A toy robot's arms share a cross axle of acetal, 6.4 mm in diameter. Its far end needs a bearing bracket, fixed to the inner face of the shoulder plate.

Datum: the axle's centre, at that inner face. Measure y to the robot's back and z up.

- The shoulder plate offers two 4 mm holes for the kit's snap pins, at y = -24.3 and -18.3, both at z = 20. The pins suit pieces 6 mm thick with 4 mm holes, counterbored 4.8 x 0.8 mm.
- The bracket passes between the robot's head and a hip servo, which both reach back to y = -15.3. The head's underside is at z = 23, and the servo's top at z = 11.4.
- The axle is pushed in by hand from the shoulder plate's side. A clip on it then sits 6.15 mm inward from the datum face, and bears on the bracket if the axle pulls outward.
- Load: a blocked arm presses the axle sideways with about 10 N, from any direction.
- Motion: slow swings of ±118°, without grease.

We need 100,000 a year, one for each robot.

An ungreased acetal axle wants a different plastic around it, so I choose nylon, PA6. The bore is 6.65 mm, which gives 0.25 mm of play. Over 6 mm of length, 10 N makes only 10 / (6.4 x 6) = 0.26 MPa. A 0.3 mm lead-in on the shoulder side guides the axle as the child pushes it in.

The bracket is 6 mm thick. That suits the snap pins and leaves 0.15 mm to the clip.

The bearing sits about 29 mm from the pins, so 10 N can twist the bracket with 0.29 N m. The two pins take this as a pair, about 48 N each, across their shanks. Between pins and bearing I use two struts, each about 1.8 mm thick, with an open window between them. They resist the bending as a frame, and come near the wall round the bore, which is 1.7 mm at its flat sides and 1.5 mm toward the window. The lower strut passes the servo's edge by 1.4 mm, and the pin end, 5.9 mm high, stays 0.05 mm under the head.

The moulding doesn't cool evenly yet. Between the second pin hole and the window lies a solid patch about 4.8 mm across, which can sink or hold voids. Before the mould is made, it needs a 2 mm core hole right through at y = -14.4, z = 18.4, which brings the patch down to about 3.5 mm, at its thickest just above the core. The profile is the same all through, so a two-plate mould is enough.

CAD program (CadQuery, mm):

```python
"""Axle hanger. The arm axle runs in it along x. The origin is halfway through its thickness, so the shoulder plate's inner face is x = -3."""

import cadquery as cq

PITCH = 6
HALF = PITCH / 2
BEAM_W = 5.9
BEAM_R = 2
DRAFT = 0.6
LEAD_IN = 0.3
HOLE_D = 4
RELIEF_D, RELIEF_H = 4.8, 0.8
SERVO_W = 30
JOURNAL_BORE = 6.65
BELT_Z = 76
TOP_ROW_Z = BELT_Z + 4 * PITCH
FACE_Y = -21
HEAD_D = 30
HEAD_BACK = FACE_Y + HEAD_D
ARM_Z = 80
ARM_Y = HEAD_BACK + SERVO_W / 2 + 0.3
STAY_PINS = [(0, TOP_ROW_Z), (PITCH, TOP_ROW_Z)]


def span(width, middle=0):
    return middle - width / 2, middle + width / 2


def outline(corners, r=0):
    """A polygon; a corner's third number is its own radius."""
    points = [c[:2] for c in corners]
    sketch = cq.Sketch().polygon(points + points[:1])
    for u, v, radius, *_ in [(*c, r) for c in corners]:
        if radius:
            sketch = sketch.reset().vertices(cq.selectors.NearestToPointSelector((u, v, 0))).fillet(radius)
    return sketch.reset()


def pad(sketch, draft=DRAFT):
    """Extrudes a sketch from the middle to one side, narrowing by the draft."""
    return cq.Workplane("YZ").placeSketch(sketch).extrude(HALF, taper=draft)


def about(origin, points):
    return [(p[0] - origin[0], p[1] - origin[1], *p[2:]) for p in points]


first, second = about((ARM_Y, ARM_Z), STAY_PINS)
front, (low, top) = first[0] - BEAM_W / 2, span(BEAM_W, first[1])
knee = second[0] + 0.8
slope = (low + 1) / (knee + 5)

# The beam's underside runs on into the foot, and they meet in a sharp corner at (-5, -1)
beam = [(front, low, BEAM_R), (knee, low, 1), (-4, -1 + slope), (-1, -5), (5, -5, 4.5), (5, 5, 3), (second[0] + 4.3, top, 2), (front, top, BEAM_R)]
foot = [(-5, 0), (-5, -5, 3.5), (0, -5), (0, 0)]
hanger = pad(outline(beam)).union(pad(outline(foot))).mirror("YZ", union=True)

inner = cq.Workplane("YZ", origin=(-HALF, 0, 0))
outer = cq.Workplane("YZ", origin=(HALF, 0, 0))

# Pin holes, relieved at both ends for the pin's collar and bead
hanger = (
    hanger.copyWorkplane(outer)
    .pushPoints([first, second])
    .cboreHole(HOLE_D, RELIEF_D, RELIEF_H)
    .copyWorkplane(inner)
    .pushPoints([first, second])
    .circle(RELIEF_D / 2)
    .cutBlind(RELIEF_H)
)

# Journal bore with its lead-in
hanger = (
    hanger.copyWorkplane(outer)
    .pushPoints([(0, 0)])
    .hole(JOURNAL_BORE)
    .edges(cq.selectors.NearestToPointSelector((-HALF, 0, 0)))
    .chamfer(LEAD_IN)
)

window = outline([(-13.5, 14.5), (-4.7, 1.9), (-2.3, 4.7), (2, 5.4), (-12, 18.6)], 0.7)
hanger = hanger.cut(pad(window, draft=-DRAFT).mirror("YZ", union=True))

result = hanger
```
